Two rockers, one on each side of a demolition robot's last arm, pass the tilt cylinder's push on to a link that turns the tool. Their inner faces are 104 mm apart. With the arm pivot as datum, the cylinder's pin is at (170, 128) mm and the link's pin at (278, 104) mm. All pins are 35 mm thick, and are locked by sleeves that expand inside the rocker, 12.5 mm deep.

At the end of the stroke the tool bracket's round eye, 70 mm across, stands in the same plane at (100, 6) mm. Each rocker takes 30 kN from the cylinder and up to 34 kN at the pivot, in dust and under hammering. The yearly need is 120.

The straight way from the pivot to the link's pin is blocked by the bracket's eye, so the rocker arches over it. At the end of the stroke about 5 mm remain between them.

It is a single plate of 15 mm S355, plasma-cut. That thickness holds the whole 12.5 mm of the expanding sleeves. The pins taper inside the sleeves, so only the sleeves bear on the bores: 30,000 / (35 × 12.5) = 69 MPa at the cylinder's pin and 34,000 / (35 × 12.5) = 78 MPa at the pivot, far below the steel's yield.

The narrowest section is the neck above the pivot, about 60 mm wide. The pivot's 34 kN acts roughly 36 mm off its centre: 34,000 × 36 / 9,000 = 136 MPa in bending, plus 38 MPa of pull, about half the steel's yield.

The three bores decide whether the pins go in and the sleeves grip. They are drilled together in a jig and honed to 35 mm, since a plasma edge is too rough and tapered for that.

CAD program (CadQuery, mm):

```python
"""Rocker."""

import math
import cadquery as cq

PIN_D = 35
ROCKER_ROD_PIN, ROCKER_LINK_PIN, ROCKER_T = (170, 128), (278, 104), 15


def polar(r, angle, about=(0, 0)):
    return (about[0] + r * math.cos(math.radians(angle)), about[1] + r * math.sin(math.radians(angle)))


def bearing(a, b):
    return math.degrees(math.atan2(b[1] - a[1], b[0] - a[0]))


def eye(centre, radius):
    return (*centre, 0, radius)


def outline(*corners):
    """A closed wire, anticlockwise through corners (x, y), rounded corners (x, y, radius) and round the eye()s."""
    spots = [(*c, 0, 0)[:4] for c in corners]
    ways = [bearing(a, b) + math.degrees(math.asin((a[3] - b[3]) / math.dist(a[:2], b[:2]))) for a, b in zip(spots, spots[1:] + spots[:1])]
    turns = []
    for (x, y, radius, wrap), into, out in zip(spots, ways[-1:] + ways, ways):
        if wrap:
            turns.append([polar(wrap, a - 90, (x, y)) for a in (into, into + (out - into) % 360 / 2, out)])
        elif radius:
            turn = (out - into + 180) % 360 - 180
            side = math.copysign(radius, turn)
            centre = polar(side, into + 90, polar(-radius * math.tan(math.radians(abs(turn) / 2)), into, (x, y)))
            turns.append([polar(side, into + turn * f - 90, centre) for f in (0, 0.5, 1)])
        else:
            turns.append([(x, y)])
    wire = cq.Workplane("XY").moveTo(*turns[0][0])
    for here, there in zip(turns, turns[1:] + turns[:1]):
        if len(here) == 3:
            wire = wire.threePointArc(here[1], here[2])
        if math.dist(here[-1], there[0]) > 1e-6:
            wire = wire.lineTo(*there[0])
    return wire.close()


result = (
    outline(eye((0, 0), 35), (79, 45, 40), (172, 78, 110), eye(ROCKER_LINK_PIN, 36), eye(ROCKER_ROD_PIN, 38), (45, 95, 200))  # it arches over the tool bracket's eye
    .pushPoints([(0, 0), ROCKER_ROD_PIN, ROCKER_LINK_PIN])
    .circle(PIN_D / 2)
    .extrude(ROCKER_T / 2, both=True)
)
```
